This hood covers battery, pump and valves at the front of a pushed spray cart. It stands in the sun and is hosed down. 200 a year.

Datum: deck top, cart's centreline, front face of the paint tank.
- Equipment and front plate reach 290 mm forward and 145 mm to each side. It is 225 mm tall near the tank and 75 mm tall at 245 mm forward.
- Room: 170 mm to each side, 310 mm forward. Beyond that stands the front mount's clamping lever, which can be turned down.
- Four M5 nuts in the deck's side flanges, 153 mm out, 13 mm below datum, 44 and 224 mm forward.
- A flush hatch, 236 × 332 mm, corner radii 35 (top) and 85, gap 2 mm. Its middle is 174 mm forward and 198 mm up, sloping 41.2°. It is curved to 410 mm about a cross axis 96 mm behind and 110 mm below datum.
- Two hinges 136 mm apart, each with two M4 screws 22 mm apart, 14 mm above the hatch.
- An 8 mm hose and three leads cross the right side 15 mm forward, 20, 50, 80 and 110 mm up. The hose is the lowest and crosses at 45°, outwards and to the rear. They stay when the hood comes off.
- A ledge glued under the hatch opening carries the hatch and drains its gap. A foam strip inside the hood's rear edge presses on the tank from 130 mm up.

A large thin shell at 200 a year suits vacuum forming over one raised tool. I choose ASA because it keeps its colour and toughness in sunlight. The 3 mm drawn is the finished wall, so the sheet must start thicker. Before trimming, a hood has about 0.26 m² of surface over a foot of 0.092 m². Even formed in pairs, back to back, the sheet thins about 2.8 times: 3 mm would leave about 1 mm, and 8 mm leaves 2.8 mm on average. So I order 8 mm sheet.

The crown follows the hatch's 410 mm radius, so the hatch lies flush. The sides lean in by 1.5 degrees to release from the tool. The long edges have a 30 mm radius and the nose 150 mm, so the sheet isn't drawn thin over sharp corners. At its foot the hood is 312 mm wide, inside the 340 mm allowed, and its nose ends 296 mm in front of the tank.

The hatch opening is routed to 240 × 336 mm, which leaves the 2 mm gap. The rear edge stops 2 mm short of the tank.

For hose and leads I rout four 22 mm holes whose centres lie 8 mm from the rear edge. They break through it with a mouth of about 15 mm, so the hood slides forward off the lines and leaves them in place. It must slide about 22 mm and has 14 mm, so the clamping lever is turned down first.

The lowest I lengthen 5 mm forward into a slot, because the hose slants and needs 24 mm forward of the tank at the hood's inner face. A round hole reaches only 21 mm, and its edge would press about 2 mm into the hose. The slot reaches 26 mm and clears it by about 1.6 mm. The screw holes are drilled in a jig.

The part in CadQuery (millimetres):

```python
"""Hood. The origin lies on the ground under the middle of the front axle; -y is forward, -x the operator's right.
The brief's datum lies at y = 184, z = 170."""

import math
import cadquery as cq

NECK_TOP = 508
HOOD_W, HOOD_Z, HOOD_NOSE, HOOD_REAR, HOOD_T, HOOD_DRAFT = 312, 148, -112, 182, 3, 1.5
HOOD_R, HOOD_CENTRE, HOOD_EDGE_R, HOOD_NOSE_R = 410, (280, 60), 30, 150  # the crown is an arc about y, z
HOOD_SCREWS_Y, HOOD_SCREW_Z, NOTCH_D, NOTCH_Y, HOSE_Z = (-40, 140), 157, 22, HOOD_REAR - 8, 190
HOSE_SLOT = 5  # the hose slants, so its notch runs on so far forward
HATCH_W, HATCH_L, HATCH_SLOPE, HATCH_R, HATCH_GAP = 236, 332, 41.2, (35, 85), 2  # angles count from the crown's top
HINGE_SLOPE = 17
HINGE_X = 68
HINGE_HOLES = [(-11, 12), (11, 12)]
GLANDS = [(-42, z) for z in (220, 250, 280)]
CLEAR = {4: 4.5, 5: 5.5}


def hood_side(z, wall=0):
    """Half the hood's width at this height."""
    return HOOD_W / 2 - wall - (z - HOOD_Z) * math.tan(math.radians(HOOD_DRAFT))


def on_hood_side(side, y):
    return cq.Plane(
        origin=(side * hood_side(HOOD_SCREW_Z), y, HOOD_SCREW_Z),
        xDir=(0, 1, 0),
        normal=(side, 0, math.tan(math.radians(HOOD_DRAFT))),
    )


def on_hood(slope, x=0, along=0, lift=0):
    """A frame on the hood's crown: z points out of it, y up the slope."""
    turn = cq.Location((x, *HOOD_CENTRE), (slope - math.degrees(along / HOOD_R), 0, 0))
    return cq.Plane(turn * cq.Location((0, 0, HOOD_R + lift)))


def hood_body(wall):
    """The hood's outside, or the room inside a wall; both run on past the trim."""
    floor, top, nose = HOOD_Z - 30, HOOD_CENTRE[1] + HOOD_R + 10, HOOD_NOSE + wall
    lean = math.tan(math.radians(HOOD_DRAFT))
    corners = [
        (nose - 30 * lean, floor),
        (HOOD_REAR + 30, floor),
        (HOOD_REAR + 30, top),
        (nose + (top - HOOD_Z) * lean, top),
    ]
    profile = (
        cq.Sketch()
        .push([HOOD_CENTRE])
        .circle(HOOD_R - wall)
        .reset()
        .polygon(corners + corners[:1], mode="i")
        .reset()
        .vertices(cq.selectors.NearestToPointSelector((nose, 200, 0)))  # where the nose meets the crown
        .fillet(HOOD_NOSE_R - wall)
        .reset()
    )
    sides = (
        cq.Workplane("XZ")
        .polyline([(s * hood_side(z, wall), z) for s, z in ((1, floor), (1, top), (-1, top), (-1, floor))])
        .close()
        .extrude(HOOD_W, both=True)
    )
    return (
        cq.Workplane("YZ")
        .placeSketch(profile)
        .extrude(HOOD_W, both=True)
        .intersect(sides)
        .edges()
        .filter(lambda e: abs(e.Center().x) > 100 and e.Center().z > floor + 1 and e.Center().y < HOOD_REAR)
        .fillet(HOOD_EDGE_R - wall)
    )


def hatch_outline(gap=0):
    return (
        cq.Sketch()
        .rect(HATCH_W + 2 * gap, HATCH_L + 2 * gap)
        .vertices(">Y")
        .fillet(HATCH_R[0] + gap)
        .reset()
        .vertices("<Y")
        .fillet(HATCH_R[1] + gap)
        .reset()
    )


trim = cq.Workplane("XY", origin=(0, HOOD_NOSE - 10, HOOD_Z)).box(
    2 * HOOD_W, HOOD_REAR - HOOD_NOSE + 10, NECK_TOP - HOOD_Z, centered=(True, False, False)
)
hood = hood_body(0).cut(hood_body(HOOD_T)).intersect(trim)

hatch = cq.Workplane(on_hood(HATCH_SLOPE, lift=10)).placeSketch(hatch_outline(HATCH_GAP)).extrude(-70)
hood = hood.cut(hatch)

for s in (-1, 1):
    for x, y in HINGE_HOLES:
        frame = on_hood(HINGE_SLOPE, s * HINGE_X + x, y)
        hood = hood.cut(cq.Workplane(frame).circle(CLEAR[4] / 2).extrude(6, both=True))
    for y in HOOD_SCREWS_Y:
        hood = hood.cut(cq.Workplane(on_hood_side(s, y)).circle(CLEAR[5] / 2).extrude(6, both=True))

# open to the rear: hose and leads stay when the hood comes off
right = cq.Workplane("YZ", origin=(-HOOD_W / 2, 0, 0))
hood = hood.cut(right.pushPoints([(NOTCH_Y, z) for _, z in GLANDS]).circle(NOTCH_D / 2).extrude(12))
# the hose's notch, open to the rear as well
hood = hood.cut(right.center(NOTCH_Y - HOSE_SLOT / 2, HOSE_Z).slot2D(HOSE_SLOT + NOTCH_D, NOTCH_D).extrude(12))

result = hood
```
